The steel cap over a breaker's arc chute needs a shield, so that hot, conducting gas doesn't strike the metal. It is cemented to the flat underside of the cap's crown.

That flat is 161 mm long. From the rear end it is 74 mm wide up to 20 mm, widens to 94 mm by 31 mm, and narrows again from 128 to 139 mm; beyond its edges the steel curves down. The chute's opening below is 62 mm wide and runs from 14 to 145 mm; its rim lies 6 mm under the crown, and that gap is the gas's way out to both sides. Allow for 3,000 a year.

The shield has to insulate while an arc burns just below it, and plastics would char and begin to conduct. Mica stands the heat and stays an insulator, and it is cut from sheet with no forming.

I take 1 mm, which leaves 5 of the 6 mm for the gas. The outline follows the crown's flat about 0.5 mm inside its long edges and 1 mm inside its ends, so the sheet never rides up on the curved steel. That makes it 159 mm long, 73 mm wide at the ends and 93 mm in the middle, where the gas turns outward. It overlaps the chute's opening by 13 mm or more at each end. All corners are rounded, since mica flakes from sharp ones.

The model, in CadQuery:

```python
"""Cap liner. Keeps the arc's gas from the steel over the splitters.

The rear end of the crown's flat is y = 58, its middle x = 0 and its underside z = 503, on which the sheet's top is cemented.
"""

import cadquery as cq

CHUTE_X = 40
CHUTE_Y = (55, 222)
CAP_TOP = 505
CAP_T = 2
CAP_SKIRT, CAP_R, LINER_T, FIRED = 53, 6, 1, 1  # as fired, a chute strays 1%: what fits it has that much room in 100
CAP_EAR = CHUTE_X + FIRED + CAP_T  # a soft washer under each ear takes up the room

(rear, front), inset = CHUTE_Y, CAP_R + 0.5
narrow, wide = CAP_EAR - inset, CAP_SKIRT - inset

half = [(narrow, rear + 4), (narrow, 79), (wide, 90), (wide, 185), (narrow, 196), (narrow, front - 4)]

part = (
    cq.Workplane("XY", origin=(0, 0, CAP_TOP - CAP_T - LINER_T))
    .polyline(half + [(-x, y) for x, y in half[::-1]])
    .close()
    .extrude(LINER_T)
)

# Corner radii, by the corners' y
for radius, y0, y1 in ((3, rear + 4, front - 4), (10, 79, 196), (8, 90, 185)):
    part = (
        part.edges("|Z")
        .filter(lambda e: min(abs(e.Center().y - y0), abs(e.Center().y - y1)) < 0.01)
        .fillet(radius)
    )

result = part
```
